At the tail of a quadcopter a part slopes at 45 degrees between the two main plates and carries the video antenna. Positions in mm, y toward the tail.

- The main plates are 2 thick and 32 apart. Screws elsewhere draw them together.
- Upper plate: one slot, 7.96 wide and 3.35 long, centred at x = 0, y = 74.5.
- Lower plate: two slots, 4.96 wide and 3.35 long, at x = ±9.5, y = 107.15.
- Antenna: SMA socket with a 6.35 thread, square to the slope, on the centre line and in its lower half. The antenna weighs 10 g and is 150 long; the hardest climb is 58 m/s².
- The battery plug, 15.8 x 8.2, must pass through the upper half with its leads already soldered on.
- A 1.8 coaxial lead runs along the lower plate, under the part.
- Room across: 32.
- It needs no screws of its own. 2,000 a year.

The main plates can hold this part by themselves, so it is a flat piece with tabs, routed from 2 mm carbon-epoxy laminate of 50 GPa or more. An 8 mm tab enters the upper slot and two 5 mm feet enter the lower ones, all a push fit. The shoulders stand 0.04 mm proud at each end, so the frame's screws clamp the part and it can't rattle. Round reliefs at the outer tab corners let the shoulders seat.

An 18 x 10 mm window passes the plug with about 1 mm to spare on each side. The socket's 6.5 mm hole lies 15 mm further down the slope, and an arch between the feet clears the coaxial lead.

The antenna's 10 g at 58 m/s² is 0.6 N. Even at its far end, 150 mm out, that is 90 N mm. Between the tabs, the weakest section is beside the window, with about 11.5 mm of sheet left. If it took the whole moment, it would see 90 / 7.7 = 12 MPa.

CAD program (FreeCAD, mm):

```python
"""Antenna plate. Drawn flat, with y = -v; v runs down the slope from half-way through the top plate's thickness. Its tab stands in the top plate and its feet in the bottom plate."""

from math import radians, sin, tan

import FreeCAD as App
import Part
from FreeCAD import Vector

TOP_T = 2
STANDOFF_L = 32
RELIEF_D = 1.6
NIP = 0.04  # the plate stands so much proud at each end's shoulders, so that the frame screws clamp it
MAST_T = 2
MAST_SLOPE = 45
MAST_TAB_W = 8
MAST_TAB_L = 2.8
MAST_FOOT_X = 9.5
MAST_FOOT_W = 5
MAST_HALF, MAST_WAIST, MAST_ARCH_V, MAST_ARCH_HALF = 15.5, 12, 33, 4.5
LEAD_WINDOW_V, LEAD_WINDOW_W, LEAD_WINDOW_H, LEAD_WINDOW_R = 12, 18, 10, 2  # the XT60 passes through it
SMA_V = 27
SMA_HOLE = 6.5
MAST_SPAN = (STANDOFF_L + 2 * NIP) / sin(radians(MAST_SLOPE))
MAST_TOP_V = TOP_T / 2 / sin(radians(MAST_SLOPE)) + MAST_T / 2
MAST_FOOT_V = MAST_TOP_V + MAST_SPAN - MAST_T


def both_sides(half):
    """The corners of a whole outline from those of its half at positive x."""
    return half + [(-x, y, r) for x, y, r in reversed(half) if x]


def outline(corners):
    """A polygon with a radius at each corner."""
    points = [Vector(x, y, 0) for x, y, r in corners]
    bends = []
    for i, (x, y, r) in enumerate(corners):
        p = points[i]
        if not r:
            bends.append((p, None, p))
            continue
        back = (points[i - 1] - p).normalize()
        ahead = (points[(i + 1) % len(points)] - p).normalize()
        angle = back.getAngle(ahead) / 2
        setback = r / tan(angle)
        middle = p + (back + ahead).normalize() * (r / sin(angle) - r)
        bends.append((p + back * setback, middle, p + ahead * setback))
    edges = []
    for i, (start, middle, end) in enumerate(bends):
        edges.append(Part.LineSegment(bends[i - 1][2], start).toShape())
        if middle:
            edges.append(Part.Arc(start, middle, end).toShape())
    return Part.Face(Part.Wire(edges))


tab, foot_in, foot_out = MAST_TAB_W / 2, MAST_FOOT_X - MAST_FOOT_W / 2, MAST_FOOT_X + MAST_FOOT_W / 2
half = [(tab, MAST_TAB_L - MAST_TOP_V, 0), (tab, -MAST_TOP_V, 0), (MAST_HALF, -MAST_TOP_V, 2), (MAST_HALF, -LEAD_WINDOW_V, 15), (MAST_WAIST, -SMA_V, 25),
        (MAST_HALF, -MAST_FOOT_V, 0), (foot_out, -MAST_FOOT_V, 0), (foot_out, -MAST_FOOT_V - MAST_TAB_L, 0), (foot_in, -MAST_FOOT_V - MAST_TAB_L, 0),
        (foot_in, -MAST_FOOT_V, 3), (MAST_ARCH_HALF, -MAST_ARCH_V, 4)]
roots = [(side * (x + RELIEF_D / 2), -v) for side in (-1, 1) for x, v in ((tab, MAST_TOP_V), (foot_out, MAST_FOOT_V))]
window = [(LEAD_WINDOW_W / 2, -LEAD_WINDOW_V + LEAD_WINDOW_H / 2, LEAD_WINDOW_R),
          (LEAD_WINDOW_W / 2, -LEAD_WINDOW_V - LEAD_WINDOW_H / 2, LEAD_WINDOW_R)]

plate = outline(both_sides(half)).extrude(Vector(0, 0, MAST_T))
for x, y in roots:
    plate = plate.cut(Part.makeCylinder(RELIEF_D / 2, MAST_T, Vector(x, y, 0)))
plate = plate.cut(outline(both_sides(window)).extrude(Vector(0, 0, MAST_T)))
plate = plate.cut(Part.makeCylinder(SMA_HOLE / 2, MAST_T, Vector(0, -SMA_V, 0)))

result = plate
Part.show(result)
```
